Behind the outer doors of a transformer room hang two mesh guards, each 828 wide and about 20 kg. Design the upright on the hinge side; two per unit make 240 a year.

Heights are from the upright's middle. The guard's top and bottom rails, 40 high and 30 deep, butt against its inner side, with their outer edges at ±1,150.5. A folded panel, 245 high and 30 deep, meets it at mid-height, and wire mesh fills the rest. All are welded on.

Three butt hinges, 80 high, are welded to the front face at 0 and ±900. Their leaves cover 28 from the outer edge, and their pins stand 2 outside it. An earthing wire is held on the rear face by a 4.8 mm tapping screw, 866.5 below the middle.

The guard is swung by hand, indoors, in warm air.

The load is light. The guard's 196 N acts 416 from the pins, which pulls on the outer hinges with 196 × 416 / 1,800 = 45 N. So the wall can be thin, and the hinges' width sets the section: tube of 40 × 30 with a 1.5 wall. Its 40 face takes the 28 of hinge leaf and leaves 12 for the weld beside it. Its 30 depth matches rails and panel, so all faces lie flush and every joint is a square cut.

The upright is sawn from S235 tube to 2,301, the height over the rails. The only other work is a 3.8 pilot hole for the earthing screw, drilled in a jig through the rear wall alone. It is painted with the welded guard, but a circle of 15 round the hole is masked, so that the earthing wire's lug is clamped on bare steel.

CAD program (OpenSCAD, mm):

```openscad
// Guard hinge stile.

$fn = 96;

PILOT = 3.8;
HEIGHT = 2591;
TIMBER_H = 100;
BASE_H = 140;
CORNER_H = 118;
FLOOR = TIMBER_H + BASE_H;
HEAD = TIMBER_H + HEIGHT - CORNER_H;  // underside of the top frame
OPENING_H = HEAD - FLOOR;
LINER = 1.5;
GUARD_BOND_Z = 300 - OPENING_H / 2;
GUARD_TUBE = 40;
GUARD_T = 30;
GUARD_H = 2301;

eps = 0.01;

module rect(wide, high, radius) {
    offset(r = radius)
        offset(delta = -radius)
            square([wide, high], center = true);
}

// A length of rectangular hollow section.
module hollow(wide, high, wall, long) {
    linear_extrude(height = long, center = true)
        difference() {
            rect(wide, high, 2 * wall);
            rect(wide - 2 * wall, high - 2 * wall, wall);
        }
}

difference() {
    hollow(GUARD_TUBE, GUARD_T, LINER, GUARD_H);
    translate([0, GUARD_T / 2 + eps, GUARD_BOND_Z])
        rotate([90, 0, 0])
            cylinder(d = PILOT, h = LINER + 2 * eps);
}
```
